Between a swinging connecting rod and a straight-running ceramic plunger we need a slider, 3,000 a year. It runs in a 30 mm aluminium bore, 47 mm long and closed at the front by an oil seal on a 16 mm stem. From the wrist pin's axis, the seal sweeps the stem between 31 and 50 mm and the plunger stack seats at 55 mm. The rod eye is 22 mm across and 15.8 mm wide on a 14 mm pin, and swings 6° each way. The plunger has a locating bore 10 mm wide and 10 mm deep, stands on a 1 mm washer, and is clamped by an M6 bolt through its middle. The stroke is 11.7 mm at 1,440 rpm, with 9.1 kN along the axis. Oil splashes one end and leaked water can reach the other.

Water at one end and a rubbing seal in the middle call for a stainless steel that hardens, so it is turned from 420 bar. Guide, stem and spigot are cut in one chucking to share an axis. The stem is induction hardened, and stem and guide are ground.

The rod's swing turns 9.1 kN into about 1 kN of side force. A guide 32 mm long spreads it at some 2.1 MPa, counting only the metal round the fork that lies in the bore at mid-stroke. The fork is 16.4 mm wide and gives the eye 0.3 mm each side. The pin presses into a reamed 13.97 mm hole.

The thrust enters through the stem's end shoulder: 9.1 kN on about 74 mm² is 123 MPa. A 9.95 mm spigot centres the plunger and stops short of its bore's floor. Two 4 mm holes through the front of the guide let air and oil past, since the seal closes the space ahead.

CAD program (CadQuery, mm):

```python
"""Crosshead."""

import cadquery as cq

M6 = (6, 1, 5)
SMALL_W = 15.8
WRIST_D = 14
GUIDE_D, STEM_D, HEAD_BACK, HEAD_FRONT, FORK_DEPTH, STEM_END, SPIGOT_D, SPIGOT_L = 30, 16, -14, 18, 26, 55, 10, 10
WRIST_HOLE = WRIST_D - 0.03
FORK_W = SMALL_W + 0.6
VENT_D = 4
VENT_R = 11.5
STEM_TAP = 16

CROSSHEAD = [(GUIDE_D - 0.06, HEAD_BACK), (GUIDE_D - 0.06, HEAD_FRONT - 1), (GUIDE_D - 2.06, HEAD_FRONT), (STEM_D, HEAD_FRONT),
             (STEM_D, STEM_END - 2), (STEM_D - 2, STEM_END), (SPIGOT_D - 0.05, STEM_END), (SPIGOT_D - 0.05, STEM_END + SPIGOT_L - 0.5), (SPIGOT_D - 1.05, STEM_END + SPIGOT_L)]

head = (
    cq.Workplane("XZ")
    .polyline([(0, HEAD_BACK), *[(d / 2, z) for d, z in CROSSHEAD], (0, STEM_END + SPIGOT_L)])
    .close()
    .revolve(360, (0, 0, 0), (0, 1, 0))
)

fork = (
    cq.Workplane("XY", origin=(0, 0, HEAD_BACK))
    .box(FORK_W, 2 * GUIDE_D, FORK_DEPTH, centered=(True, True, False))
)
wrist = cq.Workplane("YZ").circle(WRIST_HOLE / 2).extrude(GUIDE_D / 2, both=True)
vents = (
    cq.Workplane("XY")
    .pushPoints([(0, VENT_R), (0, -VENT_R)])
    .circle(VENT_D / 2)
    .extrude(HEAD_FRONT)
)

spigot_end = cq.Workplane("XY", origin=(0, 0, STEM_END + SPIGOT_L))
thread = spigot_end.circle(M6[0] / 2).extrude(-STEM_TAP)
tap_drill = spigot_end.circle(M6[2] / 2).extrude(-(STEM_TAP + 2 * M6[1]))

result = head.cut(fork).cut(wrist).cut(vents).cut(thread).cut(tap_drill)
```
